Base of a 45 kg indoor robot; 300 a year. Datum: plate centre, x right/y forward, mm.
- Shell around it: 347×477 inside, M4 at ±160/±128, must be adjustable.
- Casters, 220 N each at worst: ±140/±187, M6 at 45×60, screwed from below.
- Tyres 140×40 at ±137/0, axle 30 below the plate, rising 10; hub 112 across, its screw heads reach in to x ±111.35.
- Suspension blocks at ±93/0: rods 12 at y ±38, spring 20, M6 at 16×34, dowels 6 at y ±56.
- Posts, M5: ±135/−140, ±88/78; dowels 6, 9.1 forward.
- Battery 112×225 at 0/−17.5, from below; 6 mm cables beside it at y 0.
- Lidar bracket 60×50, from below, at 0/180.
- M4 brackets: ±42/±144, ±90/±144, ±124/±100, ±152/±100, ±136.5/±84, ±15/113, ±15/−148, ±42/165, ±42/195, ±75.2/−175.3, ±57.8/−185.3.
- Camera M3 ±22.5/220; switch M22 80/204.
- Rear contact block: 116 wide, front face y −228.8, screws and lugs within x ±30; two 2.5 mm cables rise past the plate at ±15/−206.
- Sensor beams: between x ±60 and ±106, behind y −204.

Nearly everything here is a hole in one plane, so the piece is a flat laser-cut plate of S235 with no bends. At 4 mm thick it gives an M4 thread 4/0.7 = 5.7 pitches, enough for the light brackets without nuts. The casters carry half the robot and are screwed from below, so their holes take M6 clinch nuts.

The dowel holes are reamed to 5.98 mm for a press fit, and they clock the suspension blocks and posts. The shell's M4 screws get 5.5 mm holes, so it can be centred.

The tyre openings are 54 × 144 mm, and sit 1 mm inward of the tyres, which leaves 2.35 mm beside the hubs' screw heads. With the axle at its highest, 20 mm below the plate, the tyre is 134 mm long at the plate, which leaves 5 mm at each end. The battery has 2 mm all round, and the opening widens at y 0 for the motor cables.

The rear edge stops 1 mm from the contact block and backs it when the dock pushes. A recess in the middle clears its screws and lugs and the two cables, and two notches let the beams through.

CAD program (build123d, mm):

```python
"""Floor plate."""

from build123d import *

LENGTH = 480
SKIN = 1.2
SHEET = 2
SLAB = 4
BRACKET_X, BRACKET_Y = 160, 128
END_IN = LENGTH / 2 - SKIN
BUTTON_HOLE = 22.3
STRIP_SCREW_X = 25
BLOCK_SIZE = (116, 42)
BLOCK_T = 10
FLOOR_Z, FLOOR_SIZE = 100, (344, 468)
FLOOR_TOP = FLOOR_Z + SLAB
REAR_POST, FRONT_POST = (135, -140), (88, 78)
DOWEL_SEAT = 5.98
POST_DOWEL_Y = 9.1
PAN_SCREW_XS = (-90, -42, 42, 90)
PAN_SCREW_Y = 144
BATTERY_W = 112
BATTERY_YS = (-130, 95)
GUARD_SCREW_X = 15
FOOT = 24  # feet of folded brackets
TYRE_D, TYRE_W, TRACK = 140, 40, 274
FENDER_HALF_L = 88
FENDER_SCREW_XS = (124, 152)
ARCH_X = 136.5
ARCH_SCREWS = 168
CASTER_X = 140
CASTER_Y = 187
CASTER_HOLES = (45, 60)
ROD_D = 12
ROD_X = 93
ROD_Y = 38
GUIDE_SCREWS = (16, 34)
GUIDE_DOWELS = 112
SPRING_POCKET = 22
LIDAR_Y = 180
LIDAR_FOOT_X = 42
LIDAR_WAY = (66, 58)
DEPTH_Y, DEPTH_SCREWS = 220, 45
DROP_AT, DROP_SPLAY, DROP_NOTCH, DROP_NOTCH_X = (75, -195), 30, (46, 60), 83
DROP_FOOT_SPOTS = [(-10, -17), (10, -17)]
FREEWHEEL_AT = (80, 204)
CLEAR = {3: 3.4, 4: 4.5, 5: 5.5, 6: 6.6}  # ISO 273 clearance holes, medium
CLINCH = {3: (4.2, 6.3, 1.5), 4: (5.4, 7.9, 2), 5: (6.4, 8.7, 2), 6: (8.7, 11, 4)}  # self-clinching nuts: hole, body, height
UP = (Align.CENTER, Align.CENTER, Align.MIN)
CUT = Mode.SUBTRACT


def grid(pitch, at=(0, 0)):
    """The four corners of a rectangle of holes."""
    return [(at[0] + i * pitch[0] / 2, at[1] + j * pitch[1] / 2) for i in (-1, 1) for j in (-1, 1)]


def pair(dx, dy, at=(0, 0)):
    return [(at[0] + i * dx / 2, at[1] + i * dy / 2) for i in (-1, 1)]


def mirrored(*spots):
    return [(side * x, y) for x, y in spots for side in (-1, 1)]


def placed(places, spots):
    """Where spots lie in the plan, at each of several places."""
    return [tuple((place * Pos(*spot)).position)[:2] for place in places for spot in spots]


def holes(spots, d, depth, on=Plane.XY):
    with Locations(on), Locations(*spots):
        Cylinder(d / 2, depth, align=UP, mode=CUT)


def pads(spots, size, height, on=Plane.XY, r=0, mode=Mode.ADD):
    """Rectangles with corner radius r, raised from a plane or cut from it."""
    with BuildSketch(on) as outline:
        with Locations(*spots):
            RectangleRounded(*size, r) if r else Rectangle(*size)
    extrude(outline.sketch, amount=height, dir=on.z_dir, mode=mode)


POST_SPOTS = mirrored(REAR_POST, FRONT_POST)
CASTER_SPOTS = mirrored((CASTER_X, -CASTER_Y), (CASTER_X, CASTER_Y))
CASTER_SCREW_SPOTS = [p for at in CASTER_SPOTS for p in grid(CASTER_HOLES, at)]
ROD_SPOTS = grid((2 * ROD_X, 2 * ROD_Y))
GUIDE_SCREW_SPOTS = [p for at in mirrored((ROD_X, 0)) for p in grid(GUIDE_SCREWS, at)]
DOWEL_SPOTS = [*grid((2 * ROD_X, GUIDE_DOWELS)), *[(x, y + POST_DOWEL_Y) for x, y in POST_SPOTS]]  # the posts' stand in their slots
PAN_SCREW_SPOTS = [(x, s * PAN_SCREW_Y) for x in PAN_SCREW_XS for s in (-1, 1)]
FENDER_SCREW_Y = FENDER_HALF_L + 12
FENDER_SCREW_SPOTS = mirrored(*[(x, s * FENDER_SCREW_Y) for x in FENDER_SCREW_XS for s in (-1, 1)])
ARCH_SCREW_SPOTS = grid((2 * ARCH_X, ARCH_SCREWS))
BATTERY_Y, BATTERY_L = sum(BATTERY_YS) / 2, BATTERY_YS[1] - BATTERY_YS[0]
GUARD_SPAN = BATTERY_L + 4 + 2 * SHEET
GUARD_SCREWS = (2 * GUARD_SCREW_X, GUARD_SPAN + FOOT + 4)
GUARD_SCREW_SPOTS = grid(GUARD_SCREWS, (0, BATTERY_Y))
LIDAR_FOOT_SPOTS = grid((2 * LIDAR_FOOT_X, 30), (0, LIDAR_Y))
DEPTH_SPOTS = pair(DEPTH_SCREWS, 0, (0, DEPTH_Y))
DROPS = [Pos(s * DROP_AT[0], DROP_AT[1], FLOOR_TOP) * Rot(0, 0, 180 + s * DROP_SPLAY) for s in (-1, 1)]
DROP_SCREW_SPOTS = placed(DROPS, DROP_FOOT_SPOTS)
BRACKET_SPOTS = grid((2 * BRACKET_X, 2 * BRACKET_Y))

with BuildPart() as plate:
    pads([(0, 0)], FLOOR_SIZE, SLAB, r=12)
    pads([(0, BATTERY_Y)], (BATTERY_W + 4, BATTERY_L + 4), SLAB, r=2, mode=CUT)
    pads([(0, 0)], (BATTERY_W + 32, 28), SLAB, r=6, mode=CUT)  # motor cables pass beside the battery
    pads(mirrored((TRACK / 2 - 1, 0)), (TYRE_W + 14, TYRE_D + 4), SLAB, r=5, mode=CUT)
    pads([(0, -FLOOR_SIZE[1] / 2)], (2 * STRIP_SCREW_X + 18, 70), SLAB, r=6, mode=CUT)
    pads([(0, -END_IN)], (BLOCK_SIZE[0] + 10, 2 * BLOCK_T + 2), SLAB, r=3, mode=CUT)  # this edge backs the contact block against the dock
    pads(mirrored((DROP_NOTCH_X, -FLOOR_SIZE[1] / 2)), DROP_NOTCH, SLAB, r=6, mode=CUT)  # for the rear drop sensors' beams
    pads([(0, LIDAR_Y)], LIDAR_WAY, SLAB, r=3, mode=CUT)
    holes(ROD_SPOTS, ROD_D + 2, SLAB)
    holes(mirrored((ROD_X, 0)), SPRING_POCKET, SLAB)
    holes(DOWEL_SPOTS, DOWEL_SEAT, SLAB)
    holes(CASTER_SCREW_SPOTS, CLINCH[6][0], SLAB)
    holes(GUIDE_SCREW_SPOTS, CLEAR[6], SLAB)
    holes(POST_SPOTS, CLEAR[5], SLAB)
    holes(BRACKET_SPOTS, CLEAR[5], SLAB)  # wide, so that the shell can be centred
    holes(DEPTH_SPOTS, CLEAR[3], SLAB)
    holes([FREEWHEEL_AT], BUTTON_HOLE, SLAB)
    holes(PAN_SCREW_SPOTS + FENDER_SCREW_SPOTS + ARCH_SCREW_SPOTS + GUARD_SCREW_SPOTS + LIDAR_FOOT_SPOTS + DROP_SCREW_SPOTS, 4, SLAB)  # M4

result = plate.part
```
